- Post that carries an ultrasonic wind sensor above a buoy's mast.
- Datum: foot of the socket that holds it; heights are upwards.
- Socket: 34 mm square inside and 140 mm long, open at both ends. M6 screws pass through one 3 mm wall at 15 and 125 mm and must draw the post against it.
- Sensor: 0.6 kg. Its base has a round bore, 34 mm across and 40 mm deep, whose floor must rest at 240 mm. An M6 bolt crosses it 20 mm below that floor, parallel to the socket's screws.
- Clear space below the socket for 250 mm.
- Wind load about 25 N at 350 mm; salt spray.
- 25 a year.

Both bores are 34 mm, so one straight tube of 33 mm fits socket and sensor alike. It is sawn from 6061 aluminium, drilled, tapped and painted.

The wind hardly loads it. The threads decide the wall: the socket's two M6 screws go straight into the tube, and an 8 mm wall gives each of them 8 mm of aluminium, more than its own diameter. A common 3 mm wall would hold three turns of thread.

The tapped holes are on one side, 15 and 125 mm above the datum, to match the socket. The top ends at 240 mm, where the sensor's base comes to rest, and a plain 6.6 mm hole crosses the tube 20 mm below for the bolt. The lower end runs on 180 mm beneath the socket, which makes the tube 420 mm long.

The part in CadQuery (millimetres):

```python
"""Wind stem."""

import cadquery as cq

SOCKET_BOLTS = (15, 125)
STEM_D, STEM_WALL, STEM_THREAD = 33, 8, 13
WIND_STEM = (-180, 240)
WIND_BOLT = 20
CLEAR = {3: 3.4, 4: 4.5, 5: 5.5, 6: 6.6, 8: 9, 10: 11}  # ISO 273 medium


def holes(heights, d, depth, above=1):
    """Flat-ended holes into the +x side of the stem, at each height."""
    return (
        cq.Workplane("YZ", origin=(STEM_D / 2 + above, 0, 0))
        .pushPoints([(0, z) for z in heights])
        .circle(d / 2)
        .extrude(-(depth + above))
    )


def through(z, d):
    return cq.Workplane("YZ", origin=(0, 0, z)).circle(d / 2).extrude(STEM_D, both=True)


def pipe_stem(ends):
    return (
        cq.Workplane("XY", origin=(0, 0, ends[0]))
        .circle(STEM_D / 2)
        .circle(STEM_D / 2 - STEM_WALL)
        .extrude(ends[1] - ends[0])
        .cut(holes(SOCKET_BOLTS, 6, STEM_THREAD))
    )


result = pipe_stem(WIND_STEM).cut(through(WIND_STEM[1] - WIND_BOLT, CLEAR[6]))
```
